Where the right elevon's hinge rail meets the fuselage of our small flying wing, its inner end hangs free. Please design the piece that ties it to the fuselage flank.

Datum: a point on the hinge line 88 mm from the centre plane. The line is level and runs outward, swept back 21°. The rail is a wooden strip 8 mm wide and 6 mm thick, lying ahead of the line and centred on it in height. Its square end is 5 mm inboard of the datum, and its front edge is glued to the wing's foam. The flank is foam too, doubly curved, about 10 mm inboard of the datum along the line.

The elevon starts 2 mm outboard of the datum and 1.5 mm behind the rail, and swings 20° both ways. It must stay free. Its whole air load is 3.3 N, and the piece sees part of that, plus handling knocks. It is out in the rain. 300 a year.

Foam takes a small load well only if it is spread. The piece therefore has a disc, 34 mm across and 2 mm thick measured sideways (about 1.6 mm square to the flank at its top and bottom edges), whose back follows the flank's double curve and is bonded to it.

From the disc a short box reaches out to the rail and forms a socket round its last 5.5 mm. The socket is 6.4 mm high for the 6 mm rail, with 0.2 mm behind it for glue. Its walls are 1.1 mm. It stays open at the front, where the rail lies against the wing's foam.

The box ends 0.5 mm outboard of the datum, so 1.5 mm remains to the elevon's end, and it doesn't reach back into the elevon's path.

The curved back and the swept socket would need an awkward mould for 300 pieces. Sintered PA12 gives both directly and doesn't mind the wet.

The part in CadQuery (millimetres):

```python
"""Right root piece."""

import math
import cadquery as cq

POD_LENGTH = 500
POD_HALF_WIDTH, POD_WIDEST_AT, POD_SIDE_CURVE = 102, 195, 1.7
POD_HALF_DEPTH, POD_DEEPEST_AT, POD_KEEL_CURVE = 52, 122, 2
POD_FULLNESS = 2.05
TAIL_RADIUS = 29.5
ROOT_RIB = (137, 214, 91, 23, 23)
FAIRING_RIBS = [(118, 198, 85, 36, 29), (106, 174, 79, 54, 37), (92, 136, 72, 72, 45), (72, 104, 64, 82, 50)]
AEROFOIL = [(0.006, 0.12, 0.10), (0.025, 0.24, 0.19), (0.06, 0.36, 0.28), (0.12, 0.46, 0.35), (0.2, 0.53, 0.40),
            (0.33, 0.56, 0.43), (0.48, 0.53, 0.44), (0.64, 0.45, 0.41), (0.82, 0.30, 0.30)]
EDGE_THICK = 6
HINGE_X, HINGE_STATION, HINGE_SWEEP = 88, 355, 21
RAIL_WIDE, RAIL_FROM = 8, -5
ROOT_DISC_D, ROOT_DISC_STATION, ROOT_DISC_THICK = 34, 356, 2
GLUE_PLAY = 0.4


def sin(degrees):
    return math.sin(math.radians(degrees))


def cos(degrees):
    return math.cos(math.radians(degrees))


def tan(degrees):
    return math.tan(math.radians(degrees))


def spot(x, station, z=0):
    return cq.Vector(x, -station, z)


def oval(fullness, count=24):
    """Points round a unit superellipse, from its top; 2 is a circle, more is squarer."""
    points = []
    for k in range(count):
        across, up = -sin(360 * k / count), cos(360 * k / count)
        reach = (abs(across) ** fullness + abs(up) ** fullness) ** (-1 / fullness)
        points.append((across * reach, up * reach))
    return points


def ring(points):
    curve = cq.Edge.makeSpline(points, periodic=True, parameters=list(range(len(points) + 1)))
    return cq.Wire.assembleEdges([curve])


def pod_size(station):
    """Half width and half depth."""
    def size(most, at, curve):
        if station < at:
            return most * math.sqrt(1 - (1 - station / at) ** 2)
        return most - (most - TAIL_RADIUS) * ((station - at) / (POD_LENGTH - at)) ** curve
    return size(POD_HALF_WIDTH, POD_WIDEST_AT, POD_SIDE_CURVE), size(POD_HALF_DEPTH, POD_DEEPEST_AT, POD_KEEL_CURVE)


def make_pod():
    stations = [POD_WIDEST_AT * (1 - cos(angle)) for angle in range(2, 91, 8)]
    stations += [POD_WIDEST_AT + (POD_LENGTH - POD_WIDEST_AT) * k / 10 for k in range(1, 11)]
    rings = []
    for s in stations:
        half_width, half_depth = pod_size(s)
        rings.append(ring([spot(a * half_width, s, b * half_depth) for a, b in oval(POD_FULLNESS)]))
    return cq.Solid.makeLoft(rings)


def foam_edge(x):
    """The station of the foam's trailing edge."""
    return HINGE_STATION + (x - HINGE_X) * tan(HINGE_SWEEP) - RAIL_WIDE / cos(HINGE_SWEEP)


def rib(nose_x, nose_station, tail_x, lower_thick, upper_thick):
    nose, tail = spot(nose_x, nose_station), spot(tail_x, foam_edge(tail_x))

    def point(share, z):
        return nose + (tail - nose) * share + cq.Vector(0, 0, z)

    upper = [point(share, above * upper_thick) for share, above, _ in AEROFOIL] + [point(1, EDGE_THICK / 2)]
    lower = [point(share, -below * lower_thick) for share, _, below in AEROFOIL] + [point(1, -EDGE_THICK / 2)]
    run = [math.sqrt(row[0]) for row in AEROFOIL] + [1]
    curve = cq.Edge.makeSpline(
        [*upper[::-1], nose, *lower],
        parameters=[*(1 - r for r in run[::-1]), 1, *(1 + r for r in run)],
    )
    return cq.Wire.assembleEdges([curve, cq.Edge.makeLine(lower[-1], upper[-1])])


def make_right_root_piece():
    """A disc on the pod's flank, with a socket for the hinge rail."""
    hinge = cq.Location(spot(HINGE_X, HINGE_STATION), cq.Vector(0, 0, 1), -HINGE_SWEEP)
    to_hinge = hinge.inverse
    pod = make_pod()
    fairing = cq.Solid.makeLoft([rib(*r) for r in (ROOT_RIB, *FAIRING_RIBS)])

    disc = (
        cq.Workplane("YZ", origin=(60, -ROOT_DISC_STATION, 0))
        .circle(ROOT_DISC_D / 2)
        .extrude(40)
        .val()
        .moved(to_hinge)
    )
    outer_pod = pod.moved(cq.Location(cq.Vector(ROOT_DISC_THICK, 0, 0))).moved(to_hinge)
    socket = cq.Workplane("XY", origin=(0.5 - 16, -1.3, 0)).box(
        16, RAIL_WIDE + 1.3, EDGE_THICK + 2.6, centered=(False, False, True)
    )
    rail = cq.Workplane("XY", origin=(RAIL_FROM, -GLUE_PLAY / 2, 0)).box(
        10, RAIL_WIDE + GLUE_PLAY / 2, EDGE_THICK + GLUE_PLAY, centered=(False, False, True)
    )
    return (
        cq.Workplane(obj=disc)
        .intersect(cq.Workplane(obj=outer_pod))
        .union(socket)
        .cut(cq.Workplane(obj=pod.moved(to_hinge)))
        .cut(cq.Workplane(obj=fairing.moved(to_hinge)))
        .cut(rail)
    )


result = make_right_root_piece()
```
